Installers connect each detector, sounder or auxiliary line of an alarm panel to its main board with one of these, a two-way connection. Eleven per panel makes 44,000 a year.

It is soldered to a 1.6 mm circuit board with two 1.3 mm holes, 5 mm apart. The units stand in a row at 11.6 mm pitch. The board's edge is 6 mm from the line of holes, and the cables arrive over that edge, parallel to the board. The installer works from the front with a small screwdriver, square to the board.

Each way must grip anything from the 0.6 mm lead of a resistor to a 1.4 mm copper conductor, and must let go again when a line is tested. The lines carry about 30 V and 2 A at the very most. Dry indoor air.

At this pitch and current a catalogue screw terminal block does the job, so I buy one rated at 10 A and spend nothing on tooling.

The two-way body is 10 × 8 × 11 mm. In the row that leaves 1.6 mm between neighbours, and its wire side stays 2 mm inside the board's edge. Pins of 1 mm drop into the 1.3 mm holes and stand 1.9 mm out behind the board for soldering.

Wires enter from the edge side through openings 2.8 × 2.4 mm, which take the 1.4 mm conductor easily. The pockets are 6.5 mm deep and closed at the back, so a wire stops there. An M2.5 clamping screw comes down on each from the front, through a 4 mm counterbore that guides the screwdriver. The long top edges are chamfered 1.2 mm.

CAD program (OpenSCAD, mm):

```openscad
// Field terminal.

$fn = 96;

WAY = 5;
BLOCK_D = 8;
BLOCK_H = 11;
WIRE_Z = 3.5;
WIRE_D = 0.6;
ways = 2;

chamfer = 1.2;
pin_d = 1;
pin_l = 3.5;
screw_d = 2.5;
head_d = 4;
head_h = 3;
entry = [2.8, 13, 2.4];
eps = 0.01;

module each_way() {
    for (i = [0 : ways - 1])
        translate([(i - (ways - 1) / 2) * WAY, 0, 0])
            children();
}

module body() {
    rotate([90, 0, 90])
        linear_extrude(ways * WAY, center = true)
            polygon([
                [-BLOCK_D / 2, 0],
                [BLOCK_D / 2, 0],
                [BLOCK_D / 2, BLOCK_H - chamfer],
                [BLOCK_D / 2 - chamfer, BLOCK_H],
                [-BLOCK_D / 2 + chamfer, BLOCK_H],
                [-BLOCK_D / 2, BLOCK_H - chamfer]
            ]);
}

module pin() {
    translate([0, 0, -pin_l])
        cylinder(d = pin_d, h = pin_l + eps);
}

module wire_entry() {
    translate([-entry.x / 2, BLOCK_D / 2 - entry.y / 2, WIRE_Z - WIRE_D / 2])
        cube(entry);
}

module screw_hole() {
    translate([0, 0, WIRE_Z])
        cylinder(d = screw_d, h = BLOCK_H - WIRE_Z + eps);
    translate([0, 0, BLOCK_H - head_h])
        cylinder(d = head_d, h = head_h + eps);
}

difference() {
    union() {
        body();
        each_way() pin();
    }
    each_way() {
        screw_hole();
        wire_entry();
    }
}
```
